This is the bottom of a ventilated control cabinet. Take the middle of the cabinet's width and the outside of its back as datum. The part is welded into a shell of 1.5 mm sheet, 697 wide inside and 225 deep, whose sides end at the front in lips that leave an opening of 660. A door closes against the front, so the bottom needs an edge there too, no more than 20 high. A hose elbow with an M40 x 1.5 thread passes through, 280 to the left and 125 from the back. A 120 mm fan in the roof draws its air in here, and the warmest unit, a transformer of 230 diameter, hangs above a point 165 to the right. IP20 applies: no opening may pass a 12.5 mm ball. 60 a year.

Air is the main demand. Sixteen slots of 120 x 5, spaced 14 apart, open 95 cm², close to the fan's own opening. They are centred 150 to the right, so the air rises past the transformer, and at 5 wide they stay well within IP20.

The sheet is 1.5 mm DC01, the same gauge as the shell it is welded to. Its panel is 697 wide and lies inside the shell's end. At the front it bends up into a lip 20 high, which the door closes against and which stiffens the long edge. This lip is 659 wide, so it fits between the shell's lips with 0.5 at each end.

The elbow has a plain 40.5 hole and is held by its nut. Everything is laser-cut in the flat before the bends, and the cut edges are broken by 0.3, except at the elbow's hole, which the elbow and its nut cover.

The model, in build123d:

```python
"""Cabinet floor: x to the right from the middle of the cabinet's width, y up from the floor's underside, z forward from the outside of the cabinet's back."""

from build123d import *

Z = Vector(0, 0, 1)
SKIN, SKIN_R = 1.5, 2
EDGE_BREAK = 0.3  # on cut edges that a hand meets, of pieces too large to be tumbled
CABINET_W = 700
CABINET_D = 225
CABINET_LIP = 20
BUTTON_HOLE = 22.3
BUTTON_NOTCH = (3.2, 24.1)
HOSE_AT = (-280, 125)
HOSE_THREAD = 40


def row(count, pitch, centre=0):
    return [centre + (k - (count - 1) / 2) * pitch for k in range(count)]


def fold(points, t, r, plane, span):
    """Sheet folded square along its mid-line points on the plane, between two offsets from that plane."""
    line = [Vector(p) for p in points]
    ways = [(b - a).normalized() for a, b in zip(line, line[1:])]
    normals = [Z.cross(w) for w in ways]
    shifts = [normals[0], *(a + b for a, b in zip(normals, normals[1:])), normals[-1]]
    left, right = ([p + s * (side * t / 2) for p, s in zip(line, shifts)] for side in (1, -1))
    with BuildSketch(plane.offset(span[0])) as section:
        Polygon(*[(p.X, p.Y) for p in right + left[::-1]], align=None)
        for k in range(1, len(line) - 1):
            inner, outer = (left[k], right[k]) if ways[k - 1].cross(ways[k]).Z > 0 else (right[k], left[k])
            for corner, radius in ((inner, r), (outer, r + t)):
                fillet(section.vertices().sort_by_distance(corner)[0], radius)
    extrude(section.sketch, amount=span[1] - span[0], dir=plane.z_dir)


def pierce(plane, depth, rounds=(), slots=(), keyed=()):
    """Cuts round holes (x, y, d), slots (x, y, length, width, angle) and button holes (x, y), notched at +y, from the plane inward."""
    with BuildSketch(plane) as openings:
        for x, y, d in rounds:
            with Locations((x, y)):
                Circle(d / 2)
        for x, y, length, width, angle in slots:
            with Locations((x, y)):
                SlotOverall(length, width, rotation=angle)
        for x, y in keyed:
            with Locations((x, y)):
                Circle(BUTTON_HOLE / 2)
                Rectangle(BUTTON_NOTCH[0], BUTTON_NOTCH[1] - BUTTON_HOLE / 2, align=(Align.CENTER, Align.MIN))
    extrude(openings.sketch, amount=-depth, mode=Mode.SUBTRACT)


def break_edges(sheet, t, size, open_holes=False):
    """Chamfers both sides of each cut of the sheet that is being built; round holes only if they stay open. Size 0 leaves it as the laser cuts it."""
    if size:
        narrow = {face: face.area < 0.51 * t * sum(edge.length for edge in face.edges()) for face in sheet.faces()}
        cuts = {edge for face, is_cut in narrow.items() if is_cut for edge in face.edges()}
        chamfer([edge for face, is_cut in narrow.items() if not is_cut for edge in face.edges() if edge in cuts and (open_holes or not edge.is_closed)], size)


def facing_y(y):
    """The plane at y, seen from -y: its coordinates are x and z."""
    return Plane.XZ.offset(-y)


def cabinet_end(side):
    """Roof (side 1) or floor (-1): it lies inside the shell's end, its outside on y = 0, with a lip between the shell's lips."""
    mid, lip = SKIN / 2, CABINET_W / 2 - CABINET_LIP - 0.5
    fold([(-side * mid, SKIN), (-side * mid, CABINET_D - mid), (-side * CABINET_LIP, CABINET_D - mid)], SKIN, SKIN_R, Plane.YZ, (-lip, lip))
    with BuildSketch(facing_y(0)) as outline, Locations((0, CABINET_D / 2 - 2)):
        RectangleRounded(CABINET_W - 2 * SKIN, CABINET_D - 2 * SKIN - 4, SKIN_R)
    extrude(outline.sketch, amount=side * SKIN)


edge = EDGE_BREAK

with BuildPart() as floor:
    cabinet_end(-1)
    pierce(facing_y(0), SKIN, [(*HOSE_AT, HOSE_THREAD + 0.5)], [(x, 110, 120, 5, 90) for x in row(16, 14, 150)])
    break_edges(floor, SKIN, edge)

result = floor.part
```
